In a twist shifter the cable drum turns on 2 mm balls round a fixed plastic tube of 26 mm diameter. The balls would dent the tube, so each radial row needs a track between. Two per shifter make 100,000 a year.

Take heights from the plane of the ball centres. The 40 balls run at 14.43 mm radius and want 0.03 mm of radial play on the track. On one side, a pressed shell supports them at +1.0 mm; it is 0.35 mm thick, with a hole of 27.2 mm. Its wall surrounds the balls at 15.46 mm inner radius. On the other side, at -1.0 mm, your part must close the row.

In one of the two places a further row of the same balls runs against your part's back, centred at -2.35 mm and also at 14.43 mm radius. The worst row carries 112 N sideways. Greased, with some water.

One L-shaped ring can do all three jobs: its collar is the radial track, its flange closes the row, and the flange's back is the track for the extra row.

Heights fix the sheet at 0.35 mm. I use 420 stainless, hardened after forming, since balls make small, hard contacts. A washer is blanked, its hole is flanged up into the collar, and the part is trimmed, hardened and polished in the barrel.

The collar's bore is 26.1 mm, which slides on the tube; its outside is 26.8 mm. It is 3 mm high in all and passes through the shell's hole with 0.2 mm to spare. The inner bend radius is 0.7 mm, less than the ball's 1 mm, so the balls touch the straight faces and not the corner. The flange ends at 15.1 mm radius, clear of the shell's wall. On its back the flat begins at 14.1 mm, which leaves the second row a level path.

CAD program (OpenSCAD, mm):

```openscad
// Inner race. z = 0 is the flange's back, 1.35 mm below the plane of the ball centres; the collar points up, through the shell.

$fn = 96;

RACE_R = 13.05;
RACE_T = 0.35;
RACE_H = 3;
RACE_BEND = 0.7;
WASHER_R = 15.1;
wall = RACE_R;
edge = WASHER_R;
height = RACE_H;
thickness = RACE_T;
bend = RACE_BEND;

track = wall + thickness;

// Points of an arc about c, from angle a to angle b
function arc(c, r, a, b, n = $fn / 4) =
    [for (i = [0:n]) let (t = a + (b - a) * i / n) c + r * [cos(t), sin(t)]];

bend_centre = [track + bend, thickness + bend];

rotate_extrude()
    polygon(concat(
        [[edge, 0]],
        arc(bend_centre, bend + thickness, 270, 180),
        [[wall, height], [track, height]],
        arc(bend_centre, bend, 180, 270),
        [[edge, thickness]]
    ));
```
